The customer's name plate needs a flat panel on the back of a round pump body, over its cooling tube. Heights are from the pump's foot, radii from its axis.

The body is stainless steel, 92 mm in radius up to height 325 and 101 mm above. The tube winds round it and reaches radius 98.4 on the lower part, 101 at a joint at height 256, and 107.4 on the upper part. At the back, the wall is free between turns at heights 209 to 219 and 365 to 377. The panel must not touch the tube.

The plate needs a flat of 60 x 130 mm, facing straight back. Nothing may stand further out than 130 mm from the axis. The wall gets warm, about 60 °C, and the panel carries only its own weight and a knock in handling. We make 300 pumps a year, with one panel each.

The panel must stand on the wall in the two free gaps and clear everything between them. One strip of 1.5 mm 304 does it, laser cut and folded into a channel 156 mm high and 68 mm wide. It can be tack welded to the stainless wall.

The channel stands from height 215 to 371, so each leg comes through a gap in the coil. Its outer face is 112 mm from the axis. The inner face is then at 110.5, which leaves 3.1 mm over the upper turns.

Each leg ends in an arc that fits its own part of the body: radius 92 below, 101 above. At the middle the lower leg is 20 mm deep and the upper one 11 mm, so the face stays upright across the step. The arcs are cut in the flat blank and need no later trimming. The bends have an inside radius of one thickness, which leaves about 150 mm of flat height.

The part in CadQuery (millimetres):

```python
"""Name bridge. Z = 0 is its lower end, at height 215; Y = 0 is its outer face, 112 mm from the pump's axis, and +Y points straight back."""

import cadquery as cq

UPPER_R, LOWER_R = 101, 92
BRIDGE_W = 68
BRIDGE_H = 156
BRIDGE_T = 1.5
BRIDGE_Y = 112

# Folded sheet, with an inside radius of one thickness
inside = (
    cq.Workplane("XY", origin=(0, -BRIDGE_T, BRIDGE_T))
    .box(BRIDGE_W, BRIDGE_W / 2, BRIDGE_H - 2 * BRIDGE_T, centered=(True, False, False))
    .translate((0, -BRIDGE_W / 2, 0))
    .edges("|X and >Y")
    .fillet(BRIDGE_T)
)
result = (
    cq.Workplane("XY", origin=(0, -BRIDGE_W / 2, 0))
    .box(BRIDGE_W, BRIDGE_W / 2, BRIDGE_H, centered=(True, False, False))
    .edges("|X and >Y")
    .fillet(2 * BRIDGE_T)
    .cut(inside)
)

for z, r in ((0, LOWER_R), (BRIDGE_H, UPPER_R)):  # each leg fits its shell
    shell = cq.Workplane("XY", origin=(0, -BRIDGE_Y, z)).circle(r).extrude(2 * BRIDGE_T, both=True)
    result = result.cut(shell)
```
